Housing of a welding robot's last two axes. Datum: the wrist centre, where the pitch axis (y) meets the flange axis (x); z completes them.

- Pitch output at y −56: 62 spigot, 3 long; eight M4 on 50; a 4 mm dowel at x 25; 43 Nm at peak.
- A lead tube on that axis: 18 fit, 7 long, two M3 on 26, collar on y −49.
- Flange reducer at x 72: 68 spigot, 24 long, and behind it a 24 neck to x 36.5; eight M3 on 76; 34 Nm at peak.
- Drive frame on y −33: M4 at (x, z) −19/−33, 36.5/−38, 31/23; 4 mm dowels at −15/−43, 22/27.
- The frame's motor pulley, 26 across, is at 8.5/−58, its end screw down to y −47.8; a second pulley at 24/0 nears the floor, its end screw down to y −42.8. Their belt, 6 wide, must be changed with the frame in place.
- A lid closes y 40.
- Payload 6 kg, 195 mm out. Spatter, IP54. Low mass. 400 a year.

Two reducers at right angles and a belt drive need one stiff box. I cast it in A356 with cores, harden it to T6 and mill the seats.

The box opens toward the lid, so the frame drops in as a finished group onto three posts and two dowels. The lid's wall is about 9 mm or more thick, enough for M3 threads without bosses. A round nose of 102 mm takes the flange reducer.

Round the pitch axis the floor is 7 mm thick, which gives the tube its seat and the pitch screws their grip. Two of those screws lie under the second pulley, so their seat is sunk by 4 mm and shorter screws go there.

A hatch through the floor under the motor's pulley lets the belt out with both reducers in place. The pitch dowel enters a slot, so the spigot alone centres the joint.

The part in build123d (millimetres):

```python
"""Wrist body."""

from collections import namedtuple
from functools import cache
from math import acos, atan2, cos, degrees, hypot, pi, radians, sin, tan
from build123d import *

ALU_STOCK = 2
DRAFT, POCKET_DRAFT = 1, 2  # degrees, away from the mould's parting. Cores form the rooms, and the outside where it overhangs
LEAD_IN, PIN_LEAD_IN = 0.5, 0.3
DRILL_POINT = 140
PLAY = 0.03  # off the diameter of a shaft or spigot in an H7 bore
Thread = namedtuple("Thread", "pitch drill clear head sink")
METRIC = {3: Thread(0.5, 2.5, 3.4, 5.5, 6.5), 4: Thread(0.7, 3.3, 4.5, 7, 8), 5: Thread(0.8, 4.2, 5.5, 8.5, 10),
          6: Thread(1, 5, 6.6, 10, 11), 8: Thread(1.25, 6.8, 9, 13, 15), 10: Thread(1.5, 8.5, 11, 16, 18),
          12: Thread(1, 11, 12.2, 0, 0), 16: Thread(2, 14, 18, 24, 30), 25: Thread(1.5, 23.5, 26, 0, 0), 32: Thread(1.5, 30.5, 33, 0, 0)}
WAYS = {"+X": (1, 0, 0), "-X": (-1, 0, 0), "+Y": (0, 1, 0), "-Y": (0, -1, 0), "+Z": (0, 0, 1), "-Z": (0, 0, -1)}
TURNS = {"+X": (0, 90, 0), "-X": (0, -90, 0), "+Y": (-90, 0, 0), "-Y": (90, 0, 0), "+Z": (0, 0, 0), "-Z": (180, 0, 0)}
CENTRE = (0, 0)


def polar(radius, angle, at=CENTRE):
    return at[0] + radius * cos(radians(angle)), at[1] + radius * sin(radians(angle))


def bolt_circle(d, count, start=0, at=CENTRE):
    return [polar(d / 2, start + 360 * k / count, at) for k in range(count)]


def corners(width, height, at=CENTRE):
    return [(at[0] + i * width / 2, at[1] + j * height / 2) for i, j in ((1, -1), (1, 1), (-1, 1), (-1, -1))]


def disc(d, at=CENTRE):
    return ((*at, d / 2),)


def oblong(width, height, radius, at=CENTRE):
    return tuple((*p, radius) for p in corners(width - 2 * radius, height - 2 * radius, at))


def rounded(*points):
    """The outline of a counter-clockwise polygon whose corners (a, b, radius) are rounded."""
    circles = []
    for before, (a, b, r), after in zip(points[-1:] + points[:-1], points, points[1:] + points[:1]):
        came, goes = atan2(b - before[1], a - before[0]), atan2(after[1] - b, after[0] - a)
        turn = (goes - came + pi) % (2 * pi) - pi
        r = r if turn > 0 else -r
        circles.append((*polar(r / cos(turn / 2), degrees(came + turn / 2) + 90, (a, b)), r))
    return tuple(circles)


def inset(outline, wall):
    return tuple((a, b, r - wall) for a, b, r in outline)


def profile(outline):
    """The sketch inside an outline: arcs of its circles, counter-clockwise, and the tangents between them. A negative radius is hollow."""
    if len(outline) == 1:
        return Face(Wire.make_circle(outline[0][2], Plane((*outline[0][:2], 0))))
    tangents, edges = [], []
    for p, q in zip(outline, outline[1:] + outline[:1]):
        normal = degrees(atan2(q[1] - p[1], q[0] - p[0]) - acos((p[2] - q[2]) / hypot(q[0] - p[0], q[1] - p[1])))
        tangents.append((Vector(polar(p[2], normal, p)), Vector(polar(q[2], normal, q))))
    for (start, end), (following, _) in zip(tangents, tangents[1:] + tangents[:1]):
        edges.append(Edge.make_line(start, end))
        if (following - end).length > 1e-6:
            edges.append(Edge.make_tangent_arc(end, end - start, following))
    return Face(Wire(edges))


def sign(way):
    return -1 if way[0] == "-" else 1


def spot(way, level, at=CENTRE):
    return {"X": (level, at[0], at[1]), "Y": (at[0], level, at[1]), "Z": (at[0], at[1], level)}[way[-1]]


def facing(way, level, at=CENTRE):
    """A place on a face, with z along the way that the face looks."""
    return Pos(spot(way, level, at)) * Rot(TURNS[way])


def sketch_plane(axis, level):
    return {"X": Plane.YZ.offset(level), "Y": Plane.XZ.offset(-level), "Z": Plane.XY.offset(level)}[axis]


def pad(outline, axis, start, end, mode=Mode.ADD, draft=0):
    """Extrudes an outline along an axis, in the part that is being built."""
    sketch = sketch_plane(axis, start) * (profile(outline) if isinstance(outline, tuple) else outline)
    way = Vector(WAYS[("+" if end > start else "-") + axis])
    face = sketch.faces()[0]
    extrude(face if face.normal_at().dot(way) > 0 else -face, amount=abs(end - start), dir=way, taper=draft, mode=mode)


def hollow(outline, axis, start, end, draft=0):
    pad(outline, axis, start, end, Mode.SUBTRACT, draft)


def edges_at(part, axis, level):
    """The edges that lie in the plane across an axis."""
    k = "XYZ".index(axis)
    return ShapeList(e for e in part.edges() if all(abs(tuple(e @ t)[k] - level) < 1e-4 for t in (0, 0.4, 1)))


def lump(outline, axis, start, end, first=0, last=0, draft=0):
    """An extrusion with rounded edges at its first or last face."""
    with BuildPart() as solid:
        pad(outline, axis, start, end, draft=draft)
        for level, radius in ((start, first), (end, last)):
            if radius:
                fillet(edges_at(solid, axis, level), radius)
    return solid.part


def lean(height):
    """How far a drafted wall stands back at a height."""
    return height * tan(radians(DRAFT))


def parted(outline, axis, start, parting, end, first=0, last=0):
    """An extrusion through the mould's parting: the outline lies there, and is drafted both ways."""
    return lump(outline, axis, parting, start, last=first, draft=DRAFT) + lump(outline, axis, parting, end, last=last, draft=DRAFT)


def turned(*points):
    """The solid of a half section (radius, z) about the z axis."""
    return Solid.revolve(Face(Wire.make_polygon([(r, 0, z) for r, z in points])), 360, Axis.Z)


def stepped(*steps):
    """The half section of diameters (d, from z, to z), one after the other."""
    return [(d / 2, z) for d, *ends in steps for z in ends]


Facing = namedtuple("Facing", "name way level outline rise")  # all that stands up to rise over the level
Bore = namedtuple("Bore", "name way level at d depth cored fit", defaults=(0, False))  # a fit is H7, with a lead-in
Groove = namedtuple("Groove", "name way level at d width depth")
Slot = namedtuple("Slot", "name way level outline depth")  # H7 across its flanks, with a lead-in
Holes = namedtuple("Holes", "name way level points d depth kind through sink", defaults=("drill", True, None))  # sink: (d, depth)


def tapped(name, way, level, points, size, depth, through=False):
    return Holes(name, way, level, points, size, depth, "tap", through)


def clearance(name, way, level, points, size, depth, sunk=0):
    return Holes(name, way, level, points, METRIC[size].clear, depth, sink=(METRIC[size].sink, sunk) if sunk else None)


DOWEL_FLOAT = 0.5  # each way along its slot


def dowel_slot(name, way, face, at, d, depth, toward=CENTRE):
    """It points at the pilot or the first dowel, which alone centres the piece: the dowel in the slot only clocks it."""
    angle = degrees(atan2(at[1] - toward[1], at[0] - toward[0]))
    return Slot(f"{name} dowel's slot", way, face, tuple((*polar(side * DOWEL_FLOAT, angle, at), d / 2) for side in (-1, 1)), depth)


ZERO_MARK, ZERO_MARK_L = 5, 6


def zero_mark(joint, way, face, floor, angle, at=CENTRE):
    """A notch in a rim, down to the radius floor. A gauge blade drops into the notches of both links when the joint stands at zero."""
    outline = tuple((*polar(floor + out, angle, at), ZERO_MARK / 2) for out in (ZERO_MARK / 2, 2 * ZERO_MARK))
    return Facing(f"{joint} zero mark", way, face - sign(way) * ZERO_MARK_L, outline, ZERO_MARK_L + 1)


def drilling(holes):
    """The drill's diameter, the depth of that diameter, and the depth of its point."""
    d = {"drill": holes.d, "ream": holes.d - 0.2}.get(holes.kind) or METRIC[holes.d].drill
    extra = 0.5 if holes.through else {"drill": 0, "ream": 1}.get(holes.kind, 3 * (holes.d - d))
    return d, holes.depth + extra, holes.depth + extra + d / 2 / tan(radians(DRILL_POINT / 2))


def cutter(feature):
    """The solids that a feature takes away."""
    f, s = feature, sign(feature.way)
    if isinstance(f, Facing):
        return [lump(f.outline, f.way[1], f.level, f.level + s * f.rise)]
    if isinstance(f, Bore):
        mouth = [(f.d / 2 + LEAD_IN, 0), (f.d / 2, -LEAD_IN)] if f.fit else [(f.d / 2, 0)]
        return [facing(f.way, f.level, f.at) * turned((0, 0), *mouth, (f.d / 2, -f.depth), (0, -f.depth))]
    if isinstance(f, Groove):
        return [facing(f.way, f.level, f.at) * turned(*stepped((f.d + f.width, 0, -f.depth), (f.d - f.width, -f.depth, 0)))]
    if isinstance(f, Slot):
        return [lump(f.outline, f.way[1], f.level, f.level - s * f.depth) + lump(inset(f.outline, -PIN_LEAD_IN), f.way[1], f.level, f.level - 2 * s * PIN_LEAD_IN, draft=45)]
    d, full, tip = drilling(f)
    steps = [(f.sink[0], 0, -f.sink[1])] if f.sink else []
    top = steps[0][2] if steps else 0
    steps += [(f.d, top, -full)] if f.through or f.kind == "drill" else [(f.d, top, -f.depth), (d, -f.depth, -full)]
    (r, _), *wall = stepped(*steps)
    mouth = [(r + PIN_LEAD_IN, 0), (r, -PIN_LEAD_IN)] if f.kind == "ream" and not f.sink else [(r, 0)]
    hole = turned((0, 0), *mouth, *wall, (0, -tip))
    return [facing(f.way, f.level, p) * hole for p in f.points]


def machine(features):
    """Cuts the features from the part that is being built."""
    for feature in features:
        add(cutter(feature), mode=Mode.SUBTRACT, clean=False)


Wave = namedtuple("Wave", "name ratio output case case_pcd case_screw case_count out_pcd out_screw out_count input bore tail grams")
WAVE = {
    "J4": Wave("hollow strain wave reducer size 25, ratio 30, 27 Nm", 30, 86, ((110, -10, -22), (92 - PLAY, -22, -52)), 102, 4, 12, 70, 5, 8, 38, 29, -73, 2070),
    "J5": Wave("hollow strain wave reducer size 17, ratio 80, 22 Nm", 80, 62, ((80 - PLAY, -4, -36),), 70, 4, 8, 50, 4, 8, 25, 19, -58, 1000),
    "J6": Wave("strain wave reducer size 17, ratio 50, 16 Nm", 50, 64, ((84, -3, -10), (68 - PLAY, -10, -34)), 76, 3, 8, 57, 3, 8, 10, 0, -47.2, 680)}
WAVE_DOWEL = {"J4": (4, 3.5), "J5": (4, 2.5), "J6": (3, 2.5)}


def wave_case_screws(joint, at=CENTRE):
    w = WAVE[joint]
    return bolt_circle(w.case_pcd, w.case_count, 180 / w.case_count, at)


def wave_output_screws(joint, at=CENTRE):
    w = WAVE[joint]
    return bolt_circle(w.out_pcd, w.out_count, 180 / w.out_count, at)


def wave_dowel_slot(joint, way, face, angle):
    """In the piece that is screwed to the output."""
    d, proud = WAVE_DOWEL[joint]
    return dowel_slot(joint, way, face, polar(WAVE[joint].out_pcd / 2, angle), d, proud + 1)


J5_OUTPUT_Y = -56


def tube_screws(tube):
    return bolt_circle(tube[0] + 9, 2, 90)


J6_OUTPUT_X = 82
NOSE_D, NOSE_X = 102, J6_OUTPUT_X + WAVE["J6"].case[0][2]
CROSS_SHAFT = (24, 0)  # meets the J6 axis at the mitre gears
J6_BELT_SPAN, J6_BELT_ANGLE = 60, 255
J6_MOTOR = polar(J6_BELT_SPAN, J6_BELT_ANGLE, CROSS_SHAFT)
WRIST_SIDE = ((38, -42, 16), (38, 30, 16), (0, 0, 46), (*J6_MOTOR, 41))
WRIST_ROOM = ((32, -44, 11), (32, 24, 11), (0, 0, 35), (*J6_MOTOR, 31))
WRIST_Y = 40
WRIST_FLOOR = -49
FRAME_Y, FRAME_POSTS = (-33, -22), [(-19, -33), (36.5, -38), (31, 23)]
FRAME_DOWELS = [(-15, -43), (22, 27)]
FRAME_DOWEL = (4, 12)
LID_SCREWS = [(-40.5, 2), (0, 40.5), (45, 37), (48.5, -36), (-34, -30)]
J5_TUBE = (17, 14)
BELT_LID = rounded((-23, -48, 5), (-19, -90, 27), (36, -90, 27), (40, -48, 5))
BELT_HATCH = ((-5, -61, 8), (8.5, -65, 12), (22, -61, 8))
BELT_LID_SCREWS = [(-18, -53), (35, -53), (8.5, -85)]
SUNK_FLOOR = WRIST_FLOOR - 4  # the seat of the two J5 output screws under the cross shaft's pulley


@cache
def wrist_body():
    """Parted through the nose's axis."""
    with BuildPart() as wrist:
        add(parted(inset(WRIST_SIDE, -lean(WRIST_Y)), "Y", J5_OUTPUT_Y, 0, WRIST_Y + ALU_STOCK, first=8))
        add(lump(disc(NOSE_D), "X", 26, NOSE_X + ALU_STOCK, first=12, last=8))
        pad(disc(86), "Y", -46, J5_OUTPUT_Y - 3 - ALU_STOCK, draft=POCKET_DRAFT)
        pad(inset(BELT_LID, -0.5), "Y", J5_OUTPUT_Y + 2, J5_OUTPUT_Y - ALU_STOCK, draft=POCKET_DRAFT)
    return wrist.part


@cache
def wrist_rooms():
    """The drive's room, and the J6 reducer's."""
    stock = ALU_STOCK
    with BuildPart() as room:
        add(lump(inset(WRIST_ROOM, -lean(NOSE_D / 2 - FRAME_Y[0])), "Y", NOSE_D / 2 + 1, WRIST_FLOOR + stock, last=2, draft=DRAFT))
        for at in FRAME_POSTS + FRAME_DOWELS:
            hollow(disc(15, at), "Y", FRAME_Y[0] + stock, WRIST_FLOOR, draft=-DRAFT)
    return [room.part, lump(disc(62), "X", NOSE_X + stock, NOSE_X - 23, last=3, draft=DRAFT)]


WRIST_CUTS = [
    Facing("lid seat", "+Y", WRIST_Y, inset(WRIST_SIDE, -1.5), NOSE_D / 2 - WRIST_Y),
    Facing("frame posts", "+Y", FRAME_Y[0], inset(WRIST_ROOM, 1), ALU_STOCK),
    Facing("screw seat", "+Y", WRIST_FLOOR, disc(60), FRAME_Y[0] - WRIST_FLOOR),
    Facing("room for the motor's end screw", "+Y", WRIST_FLOOR, disc(24, J6_MOTOR), ALU_STOCK),
    Facing("sunk screw seat", "+Y", SUNK_FLOOR, oblong(24, 30, 10, (28.5, 0)), WRIST_FLOOR + ALU_STOCK - SUNK_FLOOR),
    tapped("lid screws", "+Y", WRIST_Y, LID_SCREWS, 3, 9),
    Facing("J5 boss", "-Y", J5_OUTPUT_Y - 3, disc(92), ALU_STOCK),
    Bore("J5 output pilot", "-Y", J5_OUTPUT_Y - 3, CENTRE, WAVE["J5"].output, 3, 0, True),
    Bore("tube seat", "-Y", J5_OUTPUT_Y, CENTRE, J5_TUBE[0] + 1, WRIST_FLOOR - J5_OUTPUT_Y + 1, 0, True),
    tapped("tube screws", "-Y", J5_OUTPUT_Y, tube_screws(J5_TUBE), 3, WRIST_FLOOR - J5_OUTPUT_Y + ALU_STOCK, True),
    clearance("J5 output screws", "-Y", J5_OUTPUT_Y, wave_output_screws("J5"), 4, WRIST_FLOOR - J5_OUTPUT_Y),
    wave_dowel_slot("J5", "-Y", J5_OUTPUT_Y, 0),
    Holes("frame screws", "-Y", J5_OUTPUT_Y - 3, FRAME_POSTS, 4, FRAME_Y[0] - J5_OUTPUT_Y + 3, "tap", True, (METRIC[4].clear, 14)),
    Holes("frame dowels", "-Y", J5_OUTPUT_Y - 3, FRAME_DOWELS, FRAME_DOWEL[0], FRAME_Y[0] - J5_OUTPUT_Y + 3, "ream", True, (METRIC[4].clear, 14)),
    zero_mark("J5", "-Y", J5_OUTPUT_Y - 3, 39, 90),
    Facing("hatch seat", "-Y", J5_OUTPUT_Y, inset(BELT_LID, -2), ALU_STOCK),
    Facing("belt hatch", "-Y", WRIST_FLOOR + ALU_STOCK + 0.5, BELT_HATCH, WRIST_FLOOR + ALU_STOCK + 0.5 - J5_OUTPUT_Y),
    tapped("hatch screws", "-Y", J5_OUTPUT_Y, BELT_LID_SCREWS, 3, WRIST_FLOOR + ALU_STOCK - J5_OUTPUT_Y, True),
    Facing("nose", "+X", NOSE_X, disc(NOSE_D + 4), ALU_STOCK),
    Bore("J6 reducer pilot", "+X", NOSE_X, CENTRE, round(WAVE["J6"].case[1][0]), 25, 0, True),
    Bore("mitre gear way", "+X", NOSE_X - 25, CENTRE, 28, 5),
    tapped("J6 case screws", "+X", NOSE_X, wave_case_screws("J6"), 3, 9),
    zero_mark("J6", "+X", NOSE_X, NOSE_D / 2 - 7, 90)]

with BuildPart() as wrist:
    add(wrist_body())
    add(wrist_rooms(), mode=Mode.SUBTRACT)
    machine(WRIST_CUTS)

result = wrist.part
```
